The last gear pair of a robot wrist turns the tool flange. Its play shows directly at the tool, so it matters more than its size suggests. You have the small gear.

Zero is the floor of the gear chamber. An 8 mm gearbox shaft comes out of it and ends at 13.5 mm, with a 2 x 2 x 8 key from 4.5 to 12.5 mm. The large gear has 68 teeth, module 1, 20°, and lies from 5 to 13 mm. The centre distance is nominally 44.5 mm and is adjusted at assembly to leave 0.01 mm of play. The chamber round your gear is 25 mm across and ends at 14.5 mm.

Peak torque is 4.6 N m, in both directions, at up to 330 rpm, in grease. There is no room for a screw on the shaft's end. 3,000 a year.

With 68 teeth opposite and 44.5 mm between centres at module 1, this gear has 21 teeth and is 23 mm over the tips, about 1 mm clear of the chamber round it.

The play is set at assembly, so the teeth themselves are thinned by only 0.005 mm. Case-hardened 16MnCr5 keeps that fit from wearing open. Hardening can warp the hobbed teeth by a few hundredths of a millimetre, more than the play itself, so their flanks are ground afterwards, true to the bore. At peak, 4.6 N m on a 10.5 mm radius is 438 N, or about 438 / (8 x 1 x 0.33) = 166 MPa at the tooth root.

The gear runs from 4 to 13.5 mm, past the large gear at both ends, so small shifts along the shaft don't shorten the contact.

No screw fits, so the bore is ground 0.02 mm under 8 mm and pressed on. The key guards against slip. Its keyway is 1 mm deep, runs right through for easy broaching, and leaves over 4 mm of metal below the tooth roots.

CAD program (FreeCAD, mm):

```python
"""Twist pinion. Its axis is x, and the floor of the gear chamber lies at x = 60."""

import math
import FreeCAD as App
import Part
from FreeCAD import Vector

LIGHT_PRESS = 0.02


def polar(radius, angle, level):
    """A point around the x axis, with the angle counted from y toward z."""
    return Vector(level, radius * math.cos(math.radians(angle)), radius * math.sin(math.radians(angle)))


def turned(profile):
    """A profile of points in the xy plane revolved about the x axis."""
    points = [Vector(x, y, 0) for x, y in profile]
    face = Part.Face(Part.makePolygon(points + points[:1]))
    return face.revolve(Vector(0, 0, 0), Vector(1, 0, 0), 360)


def gear_face(module, teeth, backlash, level):
    """The section of a 20 degree involute spur gear, one tooth pointing along y; the tips run a little past the blank."""
    pitch, pressure = module * teeth / 2, math.radians(20)
    base, root, tip = pitch * math.cos(pressure), pitch - 1.25 * module, pitch + 1.15 * module

    def half(radius):
        roll = math.acos(min(base / radius, 1))
        return math.degrees((math.pi * module / 2 - backlash) / (2 * pitch) + math.tan(pressure) - pressure - math.tan(roll) + roll)

    def arc(*points):
        return Part.Arc(*(polar(r, a, level) for r, a in points)).toShape()

    def line(*points):
        return Part.LineSegment(*(polar(r, a, level) for r, a in points)).toShape()

    start = max(base, root)
    radii, edges = (start, (start + tip) / 2, tip), []
    step = 360 / teeth
    for k in range(teeth):
        at = step * k
        if root < base:
            edges.append(line((root, at - half(root)), (base, at - half(base))))
        edges.append(arc(*((r, at - half(r)) for r in radii)))
        edges.append(arc((tip, at - half(tip)), (tip, at), (tip, at + half(tip))))
        edges.append(arc(*((r, at + half(r)) for r in reversed(radii))))
        if root < base:
            edges.append(line((base, at + half(base)), (root, at + half(root))))
        edges.append(arc((root, at + half(root)), (root, at + step / 2), (root, at + step - half(root))))
    return Part.Face(Part.Wire(edges))


TWIST_MOTOR_SHAFT = 8
TWIST_MODULE = 1
TWIST_PINION_TEETH = 21
TWIST_BACKLASH = 0.005
TWIST_TEETH = (65, 73)
SMALL_KEY = 2
SMALL_KEYWAY_DEPTH = 1

start, end = TWIST_TEETH[0] - 1, TWIST_TEETH[1] + 0.5
length = end - start

# the blank, with its outside corners broken; its seam lies in a tooth gap
r, edge = TWIST_MODULE * (TWIST_PINION_TEETH + 2) / 2, 0.4
blank = turned([(start, 0), (start, -(r - edge)), (start + edge, -r),
                (end - edge, -r), (end, -(r - edge)), (end, 0)])

teeth = gear_face(TWIST_MODULE, TWIST_PINION_TEETH, TWIST_BACKLASH, start).extrude(Vector(length, 0, 0))
gear = blank.common(teeth)

# the bore, with its seam in the keyway
r, edge = (TWIST_MOTOR_SHAFT - LIGHT_PRESS) / 2, 0.3
bore = turned([(start, 0), (start, r + edge), (start + edge, r),
               (end - edge, r), (end, r + edge), (end, 0)])
gear = gear.cut(bore)

keyway = Part.makeBox(length, TWIST_MOTOR_SHAFT / 2 + SMALL_KEYWAY_DEPTH, SMALL_KEY,
                      Vector(start, 0, -SMALL_KEY / 2))
gear = gear.cut(keyway)

result = gear
Part.show(result)
```
